This gear takes a servo motor's torque to the large wheel that turns a robot arm about its vertical axis. All heights count from the motor's flange, along its shaft. The shaft is 32 mm across, has a shoulder at 6 mm and ends at 60 mm, with a 10 x 8 x 40 key and an M10 thread in its end. The wheel has 124 teeth of module 2.5 at 20°, lies between 106 and 131 mm, and its axis is 185 mm away. The housing's well is 78 mm across at that depth, with its floor at 135 mm. The motor peaks at 100 N m and runs to 4,000 rpm in grease; 3,000 gears are needed a year.

The centre distance settles the teeth: 2 × 185 / 2.5 − 124 = 24. They run from 105 to 131 mm, covering the wheel with 1 mm to spare.

At 100 N m the tooth force is 100 / 0.030 = 3.3 kN. Over 25 mm of face that bends a tooth to 3,300 / (25 × 2.5 × 0.34) = 155 MPa, well within case-hardened 16MnCr5.

The shaft ends 45 mm short of the teeth, so a 48 mm hub bridges the distance, bored 32 mm and keyed. An M10 screw through the gear draws it onto the shaft's shoulder. Its washer and head need 14 mm, but the well leaves only 4 mm beyond the teeth. I sink them in a 41 mm counterbore, 15 mm deep. That leaves 6.4 mm of steel under the tooth roots. The blank is turned, keyed and hobbed, and the teeth are finished after hardening.

CAD program (FreeCAD, mm):

```python
"""Swing pinion."""

import math
import FreeCAD as App
import Part
from FreeCAD import Vector

LEAD_IN = 0.5
SWING_MOTOR_UP = 425
SWING_MODULE, SWING_TEETH, CENTRE_GEAR_Z = 2.5, (24, 124), (294, 319)
BACKLASH = 0.05
MOTOR_SHAFT, MOTOR_KEY = 32, 10
KEYS = {5: (5, 3, 14), 6: (6, 3.5, 18), 8: (7, 4, 32), 10: (8, 5, 40)}  # DIN 6885, by width: height, depth in the shaft, length


def polar(r, angle):
    return Vector(r * math.cos(math.radians(angle)), r * math.sin(math.radians(angle)), 0)


def half_section(points):
    """The sketch that a turned piece is revolved from."""
    corners = [Vector(r, 0, z) for r, z in points]
    return Part.Face(Part.makePolygon(corners + corners[:1]))


def half_gap(module, teeth, r, angle, backlash):
    """Half the angle between two involute teeth at radius r."""
    pitch, pressure = module * teeth / 2, math.radians(angle)
    roll = math.acos(min(pitch * math.cos(pressure) / r, 1))
    return math.degrees((math.pi * module / 2 + backlash) / (2 * pitch) + math.tan(roll) - roll - math.tan(pressure) + pressure)


def flank(module, teeth, gap, side, angle, backlash, steps=2):
    """The root and points of the involute out to the tip, on one side of a gap; gap 0 lies on +x."""
    pitch = module * teeth / 2
    root, base, tip = pitch - 1.25 * module, pitch * math.cos(math.radians(angle)), pitch + module
    start = root if root > base else max(base, pitch - 0.75 * module)
    radii = [root] * (start > root) + [start + (tip - start) * k / steps for k in range(steps + 1)]
    return [polar(r, 360 * gap / teeth + side * half_gap(module, teeth, r, angle, backlash)) for r in radii]


def gear_face(module, teeth, angle=20, backlash=BACKLASH):
    rim = []
    for k in range(teeth):
        rising = flank(module, teeth, k, 1, angle, backlash)
        falling = flank(module, teeth, k + 1, -1, angle, backlash)
        following = flank(module, teeth, k + 1, 1, angle, backlash)
        floor = falling[-3::-1] + following[:-2]
        rim.append(Part.Arc(*rising[-3:]).toShape())
        rim.append(Part.makeLine(rising[-1], falling[-1]))
        rim.append(Part.Arc(*falling[:-4:-1]).toShape())
        rim += [Part.makeLine(a, b) for a, b in zip(floor, floor[1:])]
    return Part.Face(Part.Wire(rim))


def hob(module, teeth, z0, z1):
    """The space around the teeth, from z0 to z1."""
    teeth_solid = gear_face(module, teeth).extrude(Vector(0, 0, z1 - z0))
    teeth_solid.translate(Vector(0, 0, z0))
    return Part.makeCylinder(module * (teeth / 2 + 2), z1 - z0, Vector(0, 0, z0)).cut(teeth_solid)


def tip_d(module, teeth):
    return round(module * (teeth + 2), 2)


def keyway_top(bore, width):
    return bore / 2 + KEYS[width][0] - KEYS[width][1] + 0.3


def keyway(bore, width, z0, z1):
    return Part.makeBox(keyway_top(bore, width), width, z1 - z0, Vector(0, -width / 2, z0))


teeth = SWING_TEETH[0]
bottom = 6
z0, z1 = SWING_MOTOR_UP - CENTRE_GEAR_Z[1] - 1, SWING_MOTOR_UP - CENTRE_GEAR_Z[0]
hub_r = (MOTOR_SHAFT + 16) / 2
tip_r = tip_d(SWING_MODULE, teeth) / 2
bore_r = MOTOR_SHAFT / 2
SWING_PINION_SINK = 15  # the draw screw's head lies inside this pinion
sink_r, sink_z = 41 / 2, z1 - SWING_PINION_SINK

# Free edges get a lead-in
gear = half_section([
    (hub_r - LEAD_IN, bottom),
    (hub_r, bottom + LEAD_IN),
    (hub_r, z0),
    (tip_r - LEAD_IN, z0),
    (tip_r, z0 + LEAD_IN),
    (tip_r, z1 - LEAD_IN),
    (tip_r - LEAD_IN, z1),
    (sink_r + LEAD_IN, z1),
    (sink_r, z1 - LEAD_IN),
    (sink_r, sink_z),
    (bore_r + LEAD_IN, sink_z),
    (bore_r, sink_z - LEAD_IN),
    (bore_r, bottom + LEAD_IN),
    (bore_r + LEAD_IN, bottom),
]).revolve(Vector(0, 0, 0), Vector(0, 0, 1), 360)
gear = gear.cut(keyway(MOTOR_SHAFT, MOTOR_KEY, bottom, z1))
gear = gear.cut(hob(SWING_MODULE, teeth, z0, z1))

result = gear.removeSplitter()
Part.show(result)
```
